This plate covers a wafer station's machinery and carries two towers. x and y are from the wafer axis, heights from the base's underside.

- Rests on the 8 mm tongues of 9 mm side plates, at x ±226, tops at 93, each with a 4 mm pin at y 0 that stands 4 mm out.
- Carries walls at x ±174, undersides at 101, with 4 mm pins at y ±95 that stand 6 mm out.
- Teaching pin on the axis at 98: 8 mm spigot, M3 screws at x ±15.
- Covers close on its edges, x ±230 and y ±150.
- Screws: M4 into side plates and walls at y ±65 and ±125; M3 for the covers, front and rear, at 94, x 0, ±160 and ±215.
- Posts at x ±184 to ±198, within y ±46, and downflow pass through.
- Sensor brackets move above 101.5; their tails pass down at x 161 to 166, y -16.5 to -6, with leads and plugs just inward of them (left side turned half round).
- A stop at x 195.5, y 144 backs the connector panel: 46 N.
- Lifting: 88 N a tower.
- Unit limit 20 kg; 150 a year.

The deck joins sides, towers and teaching pin, so their seats are milled into one plate. In 6061-T6 it weighs about 3 kg; steel would take nearly 9 kg of the 20.

It is 11 mm thick under the towers. Between them a 340 mm wide trough takes it down to 8 mm, which leaves the sensor brackets 3.5 mm of air instead of 0.5.

Two wells, 38 x 106 mm, let the posts and the downflow through.  A 25 mm hole on each side passes the sensor's plug and leaves its bracket's tail about 2 mm when the carrier is open.

Each pair of pins gets one round hole and one slot, so small errors in spacing can't jam the joint. The teaching pin's 8 mm bore is reamed.

Sixteen 4.5 mm holes take the M4 screws of walls and side plates. An M4 thread holds the panel's stop screw. Anodising leaves threads and fits bare.

The model, in FreeCAD:

```python
"""Deck. z = 0 is its underside, 90 above the base's underside."""

import FreeCAD as App
import Part
from FreeCAD import Vector

UP = Vector(0, 0, 1)
DOWN = Vector(0, 0, -1)
RIGHT = Vector(1, 0, 0)
BOTH = (1, -1)
PITCH = {2: 0.4, 2.5: 0.45, 3: 0.5, 4: 0.7, 5: 0.8, 6: 1, 8: 1.25}
CLEAR = {2: 2.4, 2.5: 2.9, 3: 3.4, 4: 4.5, 5: 5.5}
CAP_HEAD = {2: (3.8, 1.5), 2.5: (4.5, 2), 3: (5.5, 2.5), 4: (7, 3), 5: (8.5, 4), 6: (10, 5)}
DOWEL_FIT = 0.02  # dowels are tight on one side and free on the other
REAM_STOCK = 0.2
LEAD_IN = 0.3
BODY_X, BODY_Y, PLATE_T, FRAME_CORNER = 230, 150, 8, 1
REBATE = 3
DECK_UNDER = 90
DECK_Z = 98
WALL_Z = 101
SIDE_X = BODY_X - PLATE_T / 2
GAP_X = 170
WALL_X = GAP_X + PLATE_T / 2
FRAME_SCREW_Y = (-125, -65, 65, 125)
DOWEL_Y, DOWEL_D, DOWEL_L = (-95, 95), 4, 12  # ISO 2338
DOWEL_FREE = DOWEL_D + DOWEL_FIT
DOWEL_SLOT_L = 6
DOWEL_SLOT_DEPTH = 4.5
WALL_DOWEL_SEAT = DOWEL_L / 2 + 0.5  # each wall has its front dowel in a hole of the deck, and its rear one in a slot
WELL_X, WELL_W, WELL_D, WELL_R = 200, 38, 106, 6  # the deck's opening inside each tower
LEAD_HOLE_AT, LEAD_HOLE = (157, -11.5), 25
TEACH_SCREW_X = 15
TEACH_SPIGOT = 8
THICK_SHEET = 2
SEAM = 0.2
COVER_THREAD = 6
DECK_SCREW_Z = 94
DECK_SCREW_X = (-160, 0, 160)
TOWER_SCREW_X = 215
PANEL_X = 195.5
PANEL_STOP = (PANEL_X, BODY_Y - THICK_SHEET - 2 * SEAM - CAP_HEAD[4][0] / 2)  # a screw's head under the deck backs the free edge when plug or tube is pushed in


def block(x, y, z, width, depth, height):
    """A box that stands on the middle of its underside."""
    return Part.makeBox(width, depth, height, Vector(x - width / 2, y - depth / 2, z))


def uprights(shape):
    return [e for e in shape.Edges if e.BoundBox.ZLength > 1]


def drill(places, diameter, depth, way=UP):
    """Cylinders that go in from faces which look that way."""
    return [Part.makeCylinder(diameter / 2, depth, Vector(*p), -way) for p in places]


def tap_blind(places, size, depth, way=UP):
    return drill(places, size - PITCH[size], depth + 3 * PITCH[size], way) + drill(places, size, depth, way)


def ream(places, diameter, depth, way=UP):
    """A fitting hole with a lead-in."""
    lead_ins = [Part.makeCone(diameter / 2 + LEAD_IN, diameter / 2, LEAD_IN, Vector(*p), -way) for p in places]
    return drill(places, diameter, depth, way) + lead_ins


def ream_blind(places, diameter, depth, spare=1):
    return drill(places, round(diameter - REAM_STOCK, 1), depth + spare) + ream(places, diameter, depth)


def dowel_slots(places, angle, depth=DOWEL_SLOT_DEPTH, way=UP):
    along = App.Rotation(UP, angle).multVec(RIGHT)
    end = along * (DOWEL_SLOT_L / 2)
    reach = along * ((DOWEL_SLOT_L - DOWEL_FREE) / 2)
    side = way.cross(along) * (DOWEL_FREE / 2)
    slots = []
    for place in places:
        p = Vector(*place)
        a, b, c, d = p - reach - side, p + reach - side, p + reach + side, p - reach + side
        outline = Part.Wire([
            Part.LineSegment(a, b).toShape(),
            Part.Arc(b, p + end, c).toShape(),
            Part.LineSegment(c, d).toShape(),
            Part.Arc(d, p - end, a).toShape(),
        ])
        slots.append(Part.Face(outline).extrude(way * -depth))
    return slots


thick = WALL_Z - DECK_UNDER
deck = block(0, 0, 0, 2 * BODY_X, 2 * BODY_Y, thick)
deck = deck.makeChamfer(FRAME_CORNER, uprights(deck))

cuts = []
for i in BOTH:
    well = block(i * WELL_X, 0, 0, WELL_W, WELL_D, thick)
    cuts.append(well.makeFillet(WELL_R, uprights(well)))
cuts.append(block(0, 0, DECK_Z - DECK_UNDER, 2 * GAP_X, 2 * BODY_Y, WALL_Z - DECK_Z))
cuts += [block(i * SIDE_X, 0, 0, PLATE_T + 2 * SEAM, 2 * BODY_Y, REBATE) for i in BOTH]
cuts += drill([(i * LEAD_HOLE_AT[0], i * LEAD_HOLE_AT[1], thick) for i in BOTH], LEAD_HOLE, thick)
cuts += ream([(0, 0, DECK_Z - DECK_UNDER)], TEACH_SPIGOT, thick)
cuts += drill([(i * TEACH_SCREW_X, 0, thick) for i in BOTH], 3, thick)  # M3
cuts += drill([(*PANEL_STOP, thick)], 4, thick)  # M4
cuts += drill([(i * x, y, thick) for i in BOTH for x in (WALL_X, SIDE_X) for y in FRAME_SCREW_Y], CLEAR[4], thick)
cuts += ream([(SIDE_X, 0, REBATE)], DOWEL_FREE, thick, DOWN)
cuts += dowel_slots([(-SIDE_X, 0, REBATE)], 0, way=DOWN)
cuts += ream_blind([(i * WALL_X, DOWEL_Y[0], thick) for i in BOTH], DOWEL_FREE, WALL_DOWEL_SEAT)
cuts += dowel_slots([(i * WALL_X, DOWEL_Y[1], thick) for i in BOTH], 90, WALL_DOWEL_SEAT)
for j in BOTH:
    screws = [(x, j * BODY_Y, DECK_SCREW_Z - DECK_UNDER) for x in (-TOWER_SCREW_X, *DECK_SCREW_X, TOWER_SCREW_X)]
    cuts += tap_blind(screws, 3, COVER_THREAD, Vector(0, j, 0))

for tool in cuts:
    deck = deck.cut(tool)

result = deck.removeSplitter()
Part.show(result)
```
